In a robot with sprung wheels, this piece holds the upper ends of the two vertical 16 mm shafts on which a wheel's carriage slides. With x from the axle and y from the robot's middle, the shafts stand at x ±36, y 146, and a 23 mm spring is dropped in between them from above. A keeper, 94 x 30 x 8 mm, lies on top and is held by M6 screws at (-19, 137) and (19, 155). Rubber buffers of 30 mm are glued underneath, round the shafts. It can be welded to a side plate (inner face y 165) and to two ribs, whose facing sides are at x -102 and 78. A driver must reach M6 screws below at (-81.5, 137) and (60.5, 137). Worst loads are 690 N upward and 300 N sideways. 800 a year.

Three walls are at hand, so a flat plate welded to all of them needs no bends. It is 4 mm S235, laser cut.

The middle is 104 mm long and reaches in to y 129, which covers both buffers. From there two arms only 19 mm wide run to the ribs. Their edge at y 146 leaves 3 mm beside the washers of the screws below.

If the side plate carried the 690 N alone, at 19 mm, the bending over 104 mm of length would be 47 MPa.

The spring's hole is 25 mm, so spring and seat pass through. The shaft holes are drilled and reamed to 16.05 mm only after welding, together with those at the shafts' lower ends, because weld shrinkage would otherwise make the carriage bind. The keeper's two holes are tapped in the plate itself.

The model, in FreeCAD:

```python
"""Guide plate. Spans from rib to rib along a side plate, and holds the upper ends of a wheel's two shafts. Its narrow arms let a driver reach the M6 screws below."""

import FreeCAD as App
import Part
from FreeCAD import Vector

RIGHT, LEFT = -1, 1
SIDES = (RIGHT, LEFT)
PLATE = 4
TAB_PLAY = 0.4
SIDE_Y = 167
SIDE_IN = SIDE_Y - PLATE / 2
RIB_XS = (-104, 80)
SHAFT_X = 36
SHAFT_Y = 146
SHAFT_HOLE = 16.05
POCKET_D = 25
GUIDE_HALF, GUIDE_EDGE_Y, GUIDE_ARM_Y = 52, 129, 146
KEEPER_SCREW = (19, 9)


def fore_and_aft(x, y):
    """Four places: ahead of and behind each wheel's axle."""
    return [(way * x, side * y) for side in SIDES for way in (-1, 1)]


SHAFTS, SPRINGS = fore_and_aft(SHAFT_X, SHAFT_Y), [(0, side * SHAFT_Y) for side in SIDES]
KEEPER_SCREWS = [(way * KEEPER_SCREW[0], side * (SHAFT_Y + way * KEEPER_SCREW[1])) for side in SIDES for way in (-1, 1)]


rear, front = (x - way * (PLATE + TAB_PLAY) / 2 for x, way in zip(RIB_XS, (-1, 1)))
corners = [(rear, SIDE_IN), (rear, GUIDE_ARM_Y), (-GUIDE_HALF, GUIDE_ARM_Y), (-GUIDE_HALF, GUIDE_EDGE_Y),
           (GUIDE_HALF, GUIDE_EDGE_Y), (GUIDE_HALF, GUIDE_ARM_Y), (front, GUIDE_ARM_Y), (front, SIDE_IN)]
outline = Part.makePolygon([Vector(x, y, -PLATE / 2) for x, y in corners + corners[:1]])
part = Part.Face(outline).extrude(Vector(0, 0, PLATE))

for y, radius in ((GUIDE_ARM_Y, 3), (GUIDE_EDGE_Y, 6)):
    edges = [e for e in part.Edges
             if abs(abs(e.CenterOfMass.x) - GUIDE_HALF) < 1e-4 and abs(e.CenterOfMass.y - y) < 1e-4]
    part = part.makeFillet(radius, edges)

for places, d in ((SHAFTS[2:], SHAFT_HOLE), (SPRINGS[1:], POCKET_D), (KEEPER_SCREWS[2:], 6)):
    for x, y in places:
        part = part.cut(Part.makeCylinder(d / 2, PLATE + 2, Vector(x, y, -PLATE / 2 - 1)))

result = part
Part.show(result)
```
